Twelve of these in each remote-control car join a gearbox shaft to a ball-ended drive shaft. Distances run from the end face on the gearbox side.
- Gearbox shaft: 8 mm, entering 11.3 mm; it has one flat, 3.5 mm from its axis, from 2 mm inward.
- Drive shaft: 11.9 mm ball centred at 18.8 mm, with a 3 mm hardened cross pin 18 mm long.
- The drive shaft tilts by up to 11° and slides by up to 1 mm while it turns.
- On half of them a sleeve of 17.95 mm bore is pressed over the outside, 9 to 13.5 mm from the datum.
- Torque: 5 N m, either way.
- The part must come off with hand tools.
- Dust and wet; 1,200 a year.

The pin drives through two slots. At 7.5 mm mean radius, 5 N m puts 333 N on each side, along 3 mm of wall; between pin and flat slot face that is about 1,600 MPa. Soft steel would dent, so the cup is 42CrMo4 with its jaws hardened by induction.

It is turned, 28 mm long. A 12 mm bore takes the ball and leaves 1.05 mm behind it for sliding. The slots are 3.2 mm wide and open at the mouth, so the drive shaft simply drops in; they start from a drilled end, which avoids a sharp corner. The outside is ground to 18 mm for the sleeve's press fit.

An M5 set screw on the flat holds the cup and lets it come off. It is the weak point: its flat tip is 3.5 mm across, narrower than the shaft's flat, so 5 N m bears on the tip's edge, 1.75 mm off centre, and loads it with 2.9 kN.

The part in build123d (millimetres):

```python
"""Drive cup."""

from math import hypot
from build123d import *

BREAK = 0.4
SHAFT_D = 8
CUP_D, CUP_L, CUP_HUB, CUP_BALL, CUP_SCREW = 18, 28, 11.8, 18.8, 6
CUP_SLOT_END = CUP_BALL - 3
BALL_D = 12
PIN_SLOT = 3.2
EX = Vector(1, 0, 0)


def outline(points, plane=Plane.XY):
    """A closed polygon; a third number rounds that corner."""
    with BuildSketch(plane) as sketch:
        corners = [p[:2] for p in points]
        area = sum(a[0] * b[1] - a[1] * b[0] for a, b in zip(corners, corners[1:] + corners[:1]))
        Polygon(*(corners if area > 0 else corners[::-1]), align=None)
        for radius in sorted({p[2] for p in points if len(p) > 2}):
            fillet([v for v in sketch.vertices() if any(p[2:] == (radius,) and hypot(v.X - p[0], v.Y - p[1]) < 1e-4 for p in points)], radius)
    return sketch.sketch


def frame(origin, z, x=None):
    return Location(Plane(origin=origin, x_dir=x, z_dir=z))


def turned(points, mode=Mode.ADD):
    """Revolves a half section, given as (radius, z), about z."""
    revolve(outline(points, Plane.XZ), Axis.Z, mode=mode)


def holes(places, section):
    """Holes of one half section (radius, depth); each place looks out of the metal."""
    tool = Solid.revolve(outline([(0, 0), *((r, -depth) for r, depth in section)], Plane.XZ).face(), 360, Axis.Z)
    with Locations(*places):
        add(tool, mode=Mode.SUBTRACT)


def drilled(places, d, depth, lead=0):
    holes(places, [*([(d / 2 + lead, 0), (d / 2, lead)] if lead else [(d / 2, 0)]), (d / 2, depth), (0, depth)])


r = CUP_D / 2
with BuildPart() as cup:
    turned([(SHAFT_D / 2 + BREAK, 0), (r - BREAK, 0), (r, BREAK), (r, CUP_L - BREAK), (r - BREAK, CUP_L), (BALL_D / 2 + BREAK, CUP_L), (BALL_D / 2, CUP_L - BREAK),
            (BALL_D / 2, CUP_HUB, 0.5), (SHAFT_D / 2, CUP_HUB), (SHAFT_D / 2, BREAK)])
    with BuildSketch(Plane.XZ):
        with Locations((0, CUP_L)):
            SlotCenterToCenter(2 * (CUP_L - CUP_SLOT_END), PIN_SLOT, rotation=90)
    extrude(amount=CUP_D, both=True, mode=Mode.SUBTRACT)
    drilled([frame((r, 0, CUP_SCREW), EX)], 5, r)  # M5

result = cup.part
```
